- Inside a reducer's thin-walled gear cup, eight M5 screws clamp the cup's boss to the output. This piece goes under their heads and spreads their force, about 10 kN each.
- Datum: the boss's inner face, 0, positive toward the screw heads.
- Boss: 32 mm across. Outside that, a diaphragm 0.45 mm thick flexes twice in each motor turn and must not be nicked.
- A 14.02 mm spigot stands out of the boss as far as 2.
- Screws: on a 24 mm circle, first at 22.5°, with heads 8.5 mm across and 5 mm high. A hub turns at 9; the heads need at least 1 mm to it.
- Four 3 mm spring pins end flush with the boss on a 19 mm circle. They must not creep out.
- Greased; 5,000 a year.

Between boss and hub there is 9 mm. Heads of 5 mm and a gap of 1 mm leave 3 mm, and the ring takes 2.5 mm of it. The hub then turns 1.5 mm clear.

The ring is a plain turned part in C45, drilled in a jig, tumbled and blackened. It is as wide as the boss, 32 mm. Its edge on the boss side has a 0.8 mm radius, so no sharp corner presses where the flexing diaphragm begins.

The 14.1 mm bore slips over the spigot, which places the ring within 0.04 mm. The screw holes are 5.3 mm. There are no holes over the pins, so the solid ring closes off their inner ends and keeps them from creeping into the cup.

The model, in FreeCAD:

```python
"""Clamp ring. Spreads the screws' force over the cup's boss; its edge beside the diaphragm is rounded.
Here the boss's inner face, the brief's 0, lies at z = 18.5, and the screw heads lie toward lower z."""

import math

import FreeCAD as App
import Part
from FreeCAD import Vector

LEAD = 0.3  # lead-in of small seats
CUP_SCREW_PCD = 24
CUP_SCREW_N = 8
CUP_SCREW_HOLE = 5.3
FLOOR_Z = 18.5
BOSS_D = 32
CLAMP_T, CLAMP_BORE, CLAMP_R = 2.5, 14.1, 0.8


def rims(part, *places):
    """The round edges at (diameter, length)."""
    circles = [e for e in part.Edges if isinstance(e.Curve, Part.Circle)]
    return [e for e in circles for d, z in places if abs(2 * e.Curve.Radius - d) < 1e-4 and (e.Curve.Center - Vector(0, 0, z)).Length < 1e-4]


seat = FLOOR_Z - CLAMP_T
clamp = Part.makeCylinder(BOSS_D / 2, CLAMP_T, Vector(0, 0, seat))
clamp = clamp.cut(Part.makeCylinder(CLAMP_BORE / 2, CLAMP_T, Vector(0, 0, seat)))
clamp = clamp.makeFillet(CLAMP_R, rims(clamp, (BOSS_D, FLOOR_Z)))
clamp = clamp.makeChamfer(LEAD, rims(clamp, (CLAMP_BORE, FLOOR_Z)))

holes = []
for i in range(CUP_SCREW_N):
    angle = math.radians(180 / CUP_SCREW_N + i * 360 / CUP_SCREW_N)
    center = Vector(CUP_SCREW_PCD / 2 * math.cos(angle), CUP_SCREW_PCD / 2 * math.sin(angle), seat)
    holes.append(Part.makeCylinder(CUP_SCREW_HOLE / 2, CLAMP_T, center))
clamp = clamp.cut(holes)

result = clamp
Part.show(result)
```
